- Links a robot's forearm fork to its tool flange. Datum: where bend axis (y) and flange axis (x) cross.
- Fork: inner faces at y −66 and 71.
- Bend reducer: 110 mm case from y −55 to −38, eight M4 on a 102 circle; its output meets an 84 mm boss on the fork at y −62; its input needs 62 mm to y −30.
- Trunnion on a face at y 68: 48 mm spigot, six M4 at radius 28. A bevel pair meets inside it.
- Flange cap: 112 mm spigot, x 77 to 87, four M5 on a 138 circle at 45°. It clamps the flange bearing, 96 mm across, against a shoulder at x 77.
- Ring gear 86.5 across, x 58 to 75.5. Pinion sleeve, 28 mm, at y 50, x 22 to 57. It goes in from behind, and a 30 mm sealing cap at x −40 to −32 shuts its bore.
- Seal 68 mm, x 52 to 57; guide ring 57 mm, x 42 to 50, pinned at x 46.
- An 18 mm lead bundle enters from behind and leaves through the flange, at ±150° of bend.
- 137 N m about y, 75 N m about x. Greased gears, dusty hall. 400 yearly.

The leads must pass through the crossing of both axes, so nothing may stand there. I split the body into two ears, 52 mm apart, behind a round head of 128 mm. One ear holds the reducer, the other the bevels and the pinion.

That shape is one sand casting in A356, with a core between the ears and round the head. Milled from solid, most of the block would be chips. All seats are then bored from four sides, because gears and bearings need their axes true to each other.

The reducer's ear is 12 mm thick behind its seat. The M4 holes go 10.15 mm deep and are flat-bottomed, so 1.85 mm of wall keeps them closed toward the leads. At 137 N m each of these screws holds 137 / 0.051 / 8 = 336 N by friction.

The pinion's sleeve has its own bore and a set screw from above. M10 grease plugs sit on both sides of the gears.

CAD program (CadQuery, mm):

```python
"""Wrist body."""

import math
import cadquery as cq

CENTRE = (0, 0)
STOCK = 3
LEAD = 0.5
SHIM = 0.5  # shims are cut in steps of 0.05 about this size, and picked on assembly
PITCH = {4: 0.7, 5: 0.8}


def polar(radius, angle, centre=CENTRE):
    return centre[0] + radius * math.cos(math.radians(angle)), centre[1] + radius * math.sin(math.radians(angle))


def ring(circle, count, first=0, centre=CENTRE):
    return [polar(circle / 2, first + 360 * k / count, centre) for k in range(count)]


def band(outline, circles):
    """A band drawn anticlockwise round (u, v, radius) circles."""
    def tangent(a, b):
        return math.degrees(math.atan2(b[1] - a[1], b[0] - a[0]) - math.acos((a[2] - b[2]) / math.dist(a[:2], b[:2])))
    for k, c in enumerate(circles):
        start = tangent(circles[k - 1], c)
        sweep = (tangent(c, circles[(k + 1) % len(circles)]) - start) % 360
        first, middle, last = [polar(c[2], start + sweep * f, c) for f in (0, 0.5, 1)]
        outline = outline.lineTo(*first) if k else outline.moveTo(*first)
        outline = outline.threePointArc(middle, last)
    return outline.close()


def tapped(face, spots, size, depth, flat_end=False):
    """Blind threads; in a thin wall, flat_end: flat drill, bottoming tap."""
    drill = size - PITCH[size]
    deep = depth + (1.5 if flat_end else 2) * PITCH[size]
    tip = deep + (0 if flat_end else 0.3 * drill)
    cutter = (
        cq.Workplane("XZ")
        .polyline([(0, 0), (size / 2, 0), (size / 2, -depth), (drill / 2, -depth), (drill / 2, -deep), (0, -tip)])
        .close()
        .revolve(360, (0, 0), (0, 1))
        .val()
    )
    return face.pushPoints(spots).eachpoint(lambda loc: cutter.moved(loc), True)


PLUG = 10
PLUG_SEAT = 16
LINER_D = 55
LINER_SEAL = (LINER_D, 68, 5)
CHEEK_R = 58
BEND_CASE_SCREWS = ring(102, 8, 22.5)
BEND_CASE_D = 110
HEAD_D, HEAD_X, EAR_Y, CAP_SCREWS = 128, (44, 87), 26, ring(138, 4, 45)
BEND_SEAT, BEND_EAR_Y, FLANGE_EAR_Y = -38, -62, 68
PINION_Y = 50
CROSS_ROLLER_X = 77
CAP_SPIGOT = 112
GEAR_ROOM_D = 92
REAR_SEAL_X = 52
SLEEVE_D, SLEEVE_THROW = 28, 0.25  # the pinion's two bearings sit in an eccentric sleeve, which is turned to take up the spur gears' backlash
SLEEVE_AT, SLEEVE_X = (PINION_Y, -SLEEVE_THROW), (22, 57)
BEVEL_ROOM_D = 48
TRUNNION_SCREWS = [polar(28, way * a) for way in (-1, 1) for a in (45, 90, 135)]
SEALING_CAP = (30, 8)
MOUTH_RING_X = 42
MOUTH_PIN_X = 46


def head_outline(x):
    """The head's circle with a lug round each cap screw, blended in."""
    rim, screws, lug, blend = HEAD_D / 2, 69, 8, 10
    lean = math.degrees(math.acos(((rim + blend) ** 2 + screws**2 - (lug + blend) ** 2) / (2 * (rim + blend) * screws)))
    head = cq.Workplane("YZ", origin=(x, 0, 0)).moveTo(*polar(rim, lean - 45))
    for angle in (45, 135, 225, 315):
        at = polar(screws, angle)
        touches = []
        for way in (-1, 1):
            centre = polar(rim + blend, angle + way * lean)
            touches.append(tuple(a + (c - a) * lug / (lug + blend) for a, c in zip(at, centre)))
        head = (
            head.threePointArc(polar(rim, angle - 45), polar(rim, angle - lean))
            .tangentArcPoint(touches[0], relative=False)
            .threePointArc(polar(screws + lug, angle), touches[1])
            .tangentArcPoint(polar(rim, angle + lean), relative=False)
        )
    return head.close()


def wrist_casting():
    back, front = HEAD_X
    barrel = cq.Workplane("YZ", origin=(back, 0, 0)).circle((HEAD_D - 1) / 2).extrude(front - back).faces("<X").edges().fillet(8)
    head = head_outline(66).extrude(front - 66).faces("<X").edges().fillet(3)
    bend_ear = (
        band(cq.Workplane("XZ", origin=(0, -EAR_Y, 0)), [(0, 0, CHEEK_R), (58, -22, 8), (58, 22, 8)])
        .extrude(-EAR_Y - (BEND_EAR_Y + 6), taper=1)
        .edges("<Y or >Y")
        .fillet(3)
    )
    cheek = (
        cq.Workplane("XZ", origin=(0, -EAR_Y - 5, 0))
        .circle(CHEEK_R + 1)
        .extrude(-EAR_Y - 5 - (BEND_EAR_Y - STOCK), taper=1)
    )
    flange_ear = (
        band(cq.Workplane(cq.Plane((0, EAR_Y, 0), (1, 0, 0), (0, 1, 0))), [(0, 0, 44), (56, -18, 10), (56, 18, 10)])
        .extrude(FLANGE_EAR_Y + STOCK - EAR_Y, taper=1)
        .edges("<Y or >Y")
        .fillet(6)
    )
    return barrel.union(head).union(bend_ear).union(cheek).union(flange_ear)


# cap register, gear room, seal seat and mouth ring seat
seal_mouth = REAR_SEAL_X + LINER_SEAL[2]
head_bores = (
    cq.Workplane("XY")
    .polyline([
        (MOUTH_RING_X, 0),
        (MOUTH_RING_X, LINER_D / 2 + 1),
        (REAR_SEAL_X - LEAD, LINER_D / 2 + 1),
        (REAR_SEAL_X, LINER_D / 2 + 1 + LEAD),
        (REAR_SEAL_X, LINER_SEAL[1] / 2),
        (seal_mouth - LEAD, LINER_SEAL[1] / 2),
        (seal_mouth, LINER_SEAL[1] / 2 + LEAD),
        (seal_mouth, GEAR_ROOM_D / 2),
        (CROSS_ROLLER_X, GEAR_ROOM_D / 2),
        (CROSS_ROLLER_X, CAP_SPIGOT / 2),
        (HEAD_X[1] - LEAD, CAP_SPIGOT / 2),
        (HEAD_X[1], CAP_SPIGOT / 2 + LEAD),
        (HEAD_X[1], 0),
    ])
    .close()
    .revolve(360, (0, 0), (1, 0))
)

# bend ear rim, reducer seat and input room
bend_bores = (
    cq.Workplane("XY")
    .polyline([
        (0, BEND_EAR_Y - STOCK),
        (CHEEK_R + 2, BEND_EAR_Y - STOCK),
        (CHEEK_R + 2, BEND_EAR_Y),
        (BEND_CASE_D / 2 + LEAD, BEND_EAR_Y),
        (BEND_CASE_D / 2, BEND_EAR_Y + LEAD),
        (BEND_CASE_D / 2, BEND_SEAT),
        (31, BEND_SEAT),
        (31, BEND_SEAT + 8),
        (0, BEND_SEAT + 8),
    ])
    .close()
    .revolve(360, (0, 0), (0, 1))
)

bevel_room = (
    cq.Workplane("XY")
    .polyline([
        (0, EAR_Y + 2.5),
        (BEVEL_ROOM_D / 2, EAR_Y + 2.5),
        (BEVEL_ROOM_D / 2, FLANGE_EAR_Y - LEAD),
        (BEVEL_ROOM_D / 2 + LEAD, FLANGE_EAR_Y),
        (0, FLANGE_EAR_Y),
    ])
    .close()
    .revolve(360, (0, 0), (0, 1))
)

sealing_cap_seat = cq.Workplane("YZ", origin=(-45, *SLEEVE_AT)).circle(SEALING_CAP[0] / 2).extrude(13)
sleeve_bore = cq.Workplane("YZ", origin=(-32, *SLEEVE_AT)).circle(SLEEVE_D / 2).extrude(SLEEVE_X[1] + SHIM + 32)
pinion_room = cq.Workplane("YZ", origin=(SLEEVE_X[1] + SHIM, *SLEEVE_AT)).circle(19 / 2).extrude(20)
mouth_ring_pin = cq.Workplane("XZ", origin=(MOUTH_PIN_X, BEND_SEAT, 0)).circle(2).extrude(-10)
ear_face = cq.Workplane("XZ", origin=(11, FLANGE_EAR_Y, 0)).rect(118, 96).extrude(-(STOCK + 1))

cap_face = cq.Workplane("YZ", origin=(HEAD_X[1], 0, 0))
reducer_face = cq.Workplane("XZ", origin=(0, BEND_SEAT, 0))
trunnion_face = cq.Workplane(cq.Plane((0, FLANGE_EAR_Y, 0), (1, 0, 0), (0, 1, 0)))

part = (
    wrist_casting()
    .cut(head_bores)
    .cut(tapped(cap_face, CAP_SCREWS, 5, 12))
    .cut(sealing_cap_seat)
    .cut(sleeve_bore)
    .cut(pinion_room)
    .cut(bend_bores)
    .cut(tapped(reducer_face, BEND_CASE_SCREWS, 4, 9.1, flat_end=True))
    .cut(mouth_ring_pin)
    .cut(ear_face)
    .cut(bevel_room)
    .cut(tapped(trunnion_face, TRUNNION_SCREWS, 4, 10))
)

# sleeve screw
part = part.copyWorkplane(cq.Workplane("XY", origin=(0, 0, 37))).pushPoints([(35.5, PINION_Y)]).cboreHole(6, 8, 6, 25)
# grease inlet
part = part.copyWorkplane(cq.Workplane("XY", origin=(0, 0, 45))).pushPoints([(0, 45)]).cboreHole(PLUG, PLUG_SEAT, 3, 23)
# grease outlet
part = part.copyWorkplane(cq.Workplane("XY", origin=(0, 0, HEAD_D / 2 + 0.5))).pushPoints([(66, 0)]).cboreHole(PLUG, PLUG_SEAT, 3.5, 20)

result = part
```
